Wanted, 200 times a year: the nut that drives a gripper's carrier along an M10 × 1.5 screw of 303 stainless steel. Heights are from the carrier's underside. The carrier has a 13.6 mm bore, and from 7.4 mm up to its top at 8.6 mm a recess 25.4 mm wide; three M3 screws hold the nut there, on a 19 mm circle. At the lowest position a 12 mm collar on the screw comes up to 4.8 mm below the underside. At the highest, the screw ends 5 mm above the underside, and the nut must still overlap it by at least 8 mm. The thrust is 50 N in work and 300 N at a stall, in both directions. The thread is greased and used indoors.

Engagement at the top of the stroke sets the length. The screw then reaches only 5 mm into the carrier, so the nut has to reach down to meet it. An 11 mm barrel hangs 3.6 mm below the underside. That gives 8.6 mm on the screw, and still clears the collar by 1.2 mm at the bottom. Less the chamfers at both ends, a 300 N stall on about four full turns of 20 mm² each is 4 MPa, which is little for steel.

The barrel is 13.2 mm across, 0.4 mm under its bore, with 1.5 mm of wall outside the thread. The flange is 25 × 3 mm with three 3.4 mm holes.

It is turned from free-cutting steel, because stainless on stainless tends to seize. Barrel, flange seat and thread are cut in one chucking, so the thread stands square to the seat. Then the top is faced, the holes are drilled and the nut is zinc-plated against rust. Both thread mouths have a 1 mm chamfer for running it onto the screw.

The model, in CadQuery:

```python
"""Flanged nut. z = 0 is the flange's seat, 7.4 mm above the carrier's underside; the barrel hangs down from it."""

from math import asin, ceil, cos, degrees, radians, sin, tan
import cadquery as cq

FRONT_CAP_T = 8.5
STACK_T = 20.5
REAR_CAP_T = 9
MOTOR_L = FRONT_CAP_T + STACK_T + REAR_CAP_T
PILOT_H = 2
M3_CLEAR = 3.4
EDGE_BREAK = 0.3
REAR_T = 10
FACE_Z = REAR_T + MOTOR_L  # the motor's front face
BASE_PIVOT_X, BASE_PIVOT_H = 40, 10
CARRIER_PIVOT_X = 21
LINK_L = 20
HOLDER_L = 25
TILT = 20.5  # of the holders, open
BASE_PIVOT_Z = FACE_Z + BASE_PIVOT_H
KNEE_X = CARRIER_PIVOT_X + HOLDER_L * cos(radians(TILT))
LEAN = degrees(asin((KNEE_X - BASE_PIVOT_X) / LINK_L))
KNEE_Z = BASE_PIVOT_Z + LINK_L * cos(radians(LEAN))
CARRIER_PIVOT_Z = KNEE_Z + HOLDER_L * sin(radians(TILT))
SCREW_PITCH = 1.5
COLLAR_GAP = 1.2  # over the motor's boss: the collar stays clear when the open stop pushes the rotor back onto its wave washer
SCREW_Z = FACE_Z + PILOT_H + COLLAR_GAP
THREAD_ANGLE = 60
NUT_CREST_D, NUT_ROOT_D, NUT_ROOT_W = 8.5, 10.1, 0.2  # M10 6H
COLLAR_L = 5
RELIEF_W = 2.5
SCREW_CHAMFER = 1
FLANGE_D, FLANGE_T, FLANGE_SUNK = 25, 3, 1.2
BARREL_D, BARREL_L = 13.2, 11  # at the open stop, 8.6 of it stay on the screw
FLANGE_PCD = 19
FLANGE_SCREWS = 3
CARRIER_T = 8.6
CARRIER_PIVOT_H = 6.5
CARRIER_Z = CARRIER_PIVOT_Z - CARRIER_PIVOT_H
FLANGE_Z = CARRIER_Z + CARRIER_T - FLANGE_SUNK
SCREW_GROOVE_Z = COLLAR_L + RELIEF_W - SCREW_PITCH  # where the screw's groove starts, at +x
NUT_GROOVE_Z = (SCREW_Z + SCREW_GROOVE_Z + SCREW_PITCH / 2 - FLANGE_Z + BARREL_L) % SCREW_PITCH - BARREL_L - 2 * SCREW_PITCH  # and the nut's, which takes the screw's crest
FLANGE_ANGLES = [90 + 360 * k / FLANGE_SCREWS for k in range(FLANGE_SCREWS)]


def thread_groove(root_d, root_w, mouth_d):
    """One right-handed turn of a thread's groove, from z = 0 at +x."""
    mouth_w = root_w + abs(mouth_d - root_d) * tan(radians(THREAD_ANGLE / 2))
    path = cq.Wire.makeHelix(SCREW_PITCH, SCREW_PITCH, root_d / 2)
    return (
        cq.Workplane("XZ")
        .polyline([(root_d / 2, -root_w / 2), (mouth_d / 2, -mouth_w / 2), (mouth_d / 2, mouth_w / 2), (root_d / 2, root_w / 2)])
        .close()
        .sweep(path, isFrenet=True)
    )


groove = thread_groove(NUT_ROOT_D, NUT_ROOT_W, NUT_CREST_D - 0.2)
nut = (
    cq.Workplane("XY")
    .circle(FLANGE_D / 2)
    .extrude(FLANGE_T)
    .faces("<Z")
    .workplane()
    .circle(BARREL_D / 2)
    .extrude(BARREL_L)
    .faces("<Z or >Z")
    .edges()
    .chamfer(EDGE_BREAK)
    .faces(">Z")
    .workplane()
    .hole(NUT_CREST_D)
    .edges(cq.selectors.RadiusNthSelector(0))
    .chamfer(SCREW_CHAMFER)
)
for turn in range(ceil((FLANGE_T - NUT_GROOVE_Z) / SCREW_PITCH) + 1):
    nut = nut.cut(groove.translate((0, 0, NUT_GROOVE_Z + turn * SCREW_PITCH)))
screw_holes = (
    cq.Workplane("XY")
    .polarArray(FLANGE_PCD / 2, FLANGE_ANGLES[0], 360, FLANGE_SCREWS)
    .circle(M3_CLEAR / 2)
    .extrude(FLANGE_T)
)

result = nut.cut(screw_holes)
```
